- Main body of a small tracked robot. Datum: x forward, y left, z up from the floor under the body's middle. Both sides are alike; side positions are (x, z).
- Gearmotors inside, mounting faces at y ±53.5: 7 mm boss at (17, 52), M3 screws at (10.2, 66.2), (14.1, 44.0), (31.3, 58.5).
- M4 idler axles at z 21.2: rear at x −45, front adjustable from x 59 to 65.
- Two trays between the sides, outer faces at y ±53.5: M3 screws at (42, 44.5), (53, 44.5), (−11, 37), (−22, 37).
- Instrument box above z 81: four 2 mm shoulder screws at x 3 and 44.6, y ±18, 0.5 mm free all round.
- Switch bush, 5 mm, through the top at x −48.5, y −13.5.
- Each side carries half of 1.5 kg at y ±79.
- Stay within y ±57 and 10 mm off the floor.
- Salt buffer may drip on it. Ten a year.

The motor and axle holes must agree on each side, so I cut the deck and both walls from one blank and bend the walls down. Stainless 304 stands the salt drips, and laser and press brake need no tooling for ten a year.

The sheet is 1.5 mm. Half the weight, 7.4 N, acts 25 mm outside the wall. Three bent strips a side, 30 mm wide in all, carry that moment at 7.4 × 25 / 11.25 = 16 MPa. Relief slots separate the strips. The wall is weakest just below them: at z 74 its windows and holes leave 21 mm of width, which carries the moment at 7.4 × 25 / 7.9 = 23 MPa. 304 yields at about 205 MPa.

The deck is 108 mm long. The walls reach down to z 13, 3 mm above the limit, and are cut back between the wheel positions.

The front axle gets a slot 4.3 mm wide with 6 mm of travel, the rear one a round hole. The box's rear screws pass through 3.2 mm holes and its front ones through slots of that width, so each 2 mm shoulder has 0.6 mm clear.

CAD program (FreeCAD, mm):

```python
"""Frame."""

import math
import FreeCAD as App
import Part
from FreeCAD import Vector

SIDES = (-1, 1)  # right, left
SHEET = 1.5
BEND_R = 1.5
BEND_OUT = BEND_R + SHEET
SLOT_W = 3.2  # for M3
M3_CLEAR = 3.2
M4_CLEAR = 4.3
PITCH = 9
KNUCKLE_R = 1.7
BAR_H = 2.9
SPROCKET = (17, 52)
IDLER_R, IDLER_PLAY = 16, 0.04
WRAP_R = math.hypot(IDLER_R + KNUCKLE_R, PITCH / 2) + IDLER_PLAY  # of the pins, while their links lie on an idler
AXLE_Z = BAR_H + WRAP_R
REAR_IDLER, FRONT_IDLER = (-45, AXLE_Z), (61, AXLE_Z)
TENSION_TRAVEL = (-2, 4)  # of the front axle, from x 61; the whole 6 takes up 11 of track
DECK_L, DECK_W, DECK_Z = 108, 110, 81
DECK_CLIP, DECK_REAR_R = (8, 9.5), 10
WALL_OUT = DECK_W / 2
WALL_TOP = DECK_Z - BEND_OUT
FRAME_BENDS = [(-44, -33.5), (-1.5, 13), (41, 46)]  # in the relief slots between them the wall ends under the bend
EAR_Z = 74.5
FRONT_SLOT_X, MIDDLE_SLOT_X, REAR_SLOT_X = 44.6, (3, 8), (-40, -48.5)
TOGGLE_AT, TOGGLE_BUSH = (REAR_SLOT_X[1], -13.5), 5
FRONT_TRAY_SCREWS = [(42, 44.5), (53, 44.5)]
REAR_TRAY_SCREWS = [(-11, 37), (-22, 37)]
BOSS_D = 7
MOTOR_OFFSET, MOTOR_LEAN = 4.5, 70  # the can's axis from the shaft, and its direction from +x
MOTOR_SCREW_R = 13
MOTOR_SCREW_ANGLES = (60, 180, 300)
BOX_X = 17
POSTS = [(x - BOX_X, side * 18) for x in (MIDDLE_SLOT_X[0], FRONT_SLOT_X) for side in SIDES]


def polar(r, degrees, about=(0, 0)):
    return (about[0] + r * math.cos(math.radians(degrees)), about[1] + r * math.sin(math.radians(degrees)))


MOTOR_AXIS = polar(MOTOR_OFFSET, MOTOR_LEAN, SPROCKET)
MOTOR_SCREWS = [polar(MOTOR_SCREW_R, MOTOR_LEAN + a, MOTOR_AXIS) for a in MOTOR_SCREW_ANGLES]


def outline(corners):
    """A flat face through corners (x, y), or (x, y, r) where the corner is rounded."""
    points = [Vector(c[0], c[1], 0) for c in corners]
    runs = []  # per corner: its point, or the start, middle and end of its arc
    for i, corner in enumerate(corners):
        here = points[i]
        if len(corner) == 2:
            runs.append([here])
            continue
        r = corner[2]
        back = (points[i - 1] - here).normalize()
        ahead = (points[(i + 1) % len(points)] - here).normalize()
        half_angle = back.getAngle(ahead) / 2
        tangent = r / math.tan(half_angle)
        inward = (back + ahead).normalize()
        runs.append([here + back * tangent,
                     here + inward * (r / math.sin(half_angle) - r),
                     here + ahead * tangent])
    edges = []
    for i, run in enumerate(runs):
        edges.append(Part.LineSegment(runs[i - 1][-1], run[0]).toShape())
        if len(run) == 3:
            edges.append(Part.Arc(*run).toShape())
    return Part.Face(Part.Wire(edges))


def both_sides(half):
    """Corners of the left half, followed by their mirror images."""
    return half + [(c[0], -c[1], *c[2:]) for c in half[::-1]]


def round_ended(p, q, width):
    """A round-ended slot with its end arcs centred on p and q."""
    p, q = Vector(*p), Vector(*q)
    along = (q - p).normalize() * (width / 2)
    across = Vector(-along.y, along.x, 0)
    return Part.Face(Part.Wire([
        Part.LineSegment(p - across, q - across).toShape(),
        Part.Arc(q - across, q + along, q + across).toShape(),
        Part.LineSegment(q + across, p + across).toShape(),
        Part.Arc(p + across, p - along, p - across).toShape(),
    ]))


def slot(x, y0, y1):
    """A round-ended slot across the robot, from end to end."""
    return round_ended((x, min(y0, y1) + SLOT_W / 2, 0), (x, max(y0, y1) - SLOT_W / 2, 0), SLOT_W)


def opening(x0, x1, y0, y1, r):
    return outline([(x0, y0, r), (x1, y0, r), (x1, y1, r), (x0, y1, r)])


def disc(at, r):
    return Part.Face(Part.Wire(Part.makeCircle(r, Vector(at[0], at[1], 0))))


def deck_face():
    end, edge = DECK_L / 2, WALL_OUT - BEND_OUT
    deck = outline(both_sides([(-end, edge, DECK_REAR_R), (FRAME_BENDS[0][1], edge), (end - DECK_CLIP[0], edge), (end, WALL_OUT - DECK_CLIP[1], 2)]))
    cuts = [outline([(-35.5, -10, 2), (-35.5, -45), (-32.5, -48), (-8.5, -48), (-5.5, -45), (-5.5, -10, 2)]),
            opening(-35.5, -5.5, -5, 25, 3), opening(-35.5, -5.5, 31, 47, 2),
            outline([(14.5, -12, 2), (14.5, -44.5), (17.5, -47.5), (27, -47.5), (30, -44.5), (30, -12, 2)]),
            slot(34.6, -45, -14), opening(14.5, 37, 12, 47, 3),
            slot(MIDDLE_SLOT_X[0], -47, -23), slot(MIDDLE_SLOT_X[0], 23, 44), slot(MIDDLE_SLOT_X[1], -47, -23), slot(MIDDLE_SLOT_X[1], 23, 48),
            opening(41, FRONT_SLOT_X + SLOT_W / 2, 37, 45, 0.8), slot(FRONT_SLOT_X, -45, -3.5), slot(FRONT_SLOT_X, 3.5, 42),
            slot(REAR_SLOT_X[1], -36.5, -18), slot(REAR_SLOT_X[1], 9, 36.5), *[slot(REAR_SLOT_X[0], side * 9, side * 47) for side in SIDES]]
    x = FRONT_SLOT_X - 1.4
    reach = (4.4 - 2.4) / 2
    cuts += [round_ended((x - reach, side * 9.5, 0), (x + reach, side * 9.5, 0), 2.4) for side in SIDES]
    screws = [(41.5, 0), (37.3, -7.5), (37.3, 7.5), (-44.5, 3), (-49.5, -3), *[(x + BOX_X, y) for x, y in POSTS[:2]]]
    cuts += [disc(at, M3_CLEAR / 2) for at in screws]
    cuts.append(disc(TOGGLE_AT, TOGGLE_BUSH / 2 + 0.1))
    return deck.cut(cuts).Faces[0]


def wall_face():
    front = FRAME_BENDS[-1][1]
    wall = outline([(-51, WALL_TOP, 3), (front, WALL_TOP), (front, 71, 3), (38, 64, 6), (38, 50, 4), (56, 50, 10), (77, 38, 4),
                    (71, 13, 7), (52, 13, 7), (38, 27, 12), (-22, 27, 12), (-38, 13, 7), (-53, 13, 7),
                    (-53, 26, 7), (-1, 55, 2), (-51, 71.5, 3)])
    cuts = [outline([(-46, EAR_Z, 0.9), (6, EAR_Z, 1.5), (-2, 61, 3)]), outline([(3, EAR_Z + 0.5, 0.9), (33, EAR_Z + 0.5, 1.5), (30, 66, 2)])]
    screws = [(-47, EAR_Z), (41, EAR_Z - 1), *MOTOR_SCREWS, *FRONT_TRAY_SCREWS, *REAR_TRAY_SCREWS]
    cuts += [disc(at, M3_CLEAR / 2) for at in screws]
    cuts.append(disc(SPROCKET, BOSS_D / 2 + 0.1))
    cuts.append(disc(REAR_IDLER, M4_CLEAR / 2))
    cuts.append(round_ended(*[(FRONT_IDLER[0] + travel, AXLE_Z, 0) for travel in TENSION_TRAVEL], M4_CLEAR))
    return wall.cut(cuts).Faces[0]


web_z = DECK_Z - SHEET
web = deck_face().translated(Vector(0, 0, web_z)).extrude(Vector(0, 0, SHEET))

# upright, from y -SHEET to 0
flange = wall_face().extrude(Vector(0, 0, SHEET)).rotated(Vector(0, 0, 0), Vector(1, 0, 0), 90)
flanges = [flange.translated(Vector(0, y, 0)) for y in (SHEET - WALL_OUT, WALL_OUT)]

y, z = WALL_OUT - BEND_OUT, web_z - BEND_R
bends = []
for x0, x1 in FRAME_BENDS:
    edge = Part.Face(Part.makePolygon([Vector(x0, y, web_z), Vector(x1, y, web_z), Vector(x1, y, DECK_Z),
                                       Vector(x0, y, DECK_Z), Vector(x0, y, web_z)]))
    bend = edge.revolve(Vector(0, y, z), Vector(-1, 0, 0), 90)
    bends += [bend, bend.mirror(Vector(0, 0, 0), Vector(0, 1, 0))]

result = web.multiFuse(flanges + bends).removeSplitter()
Part.show(result)
```
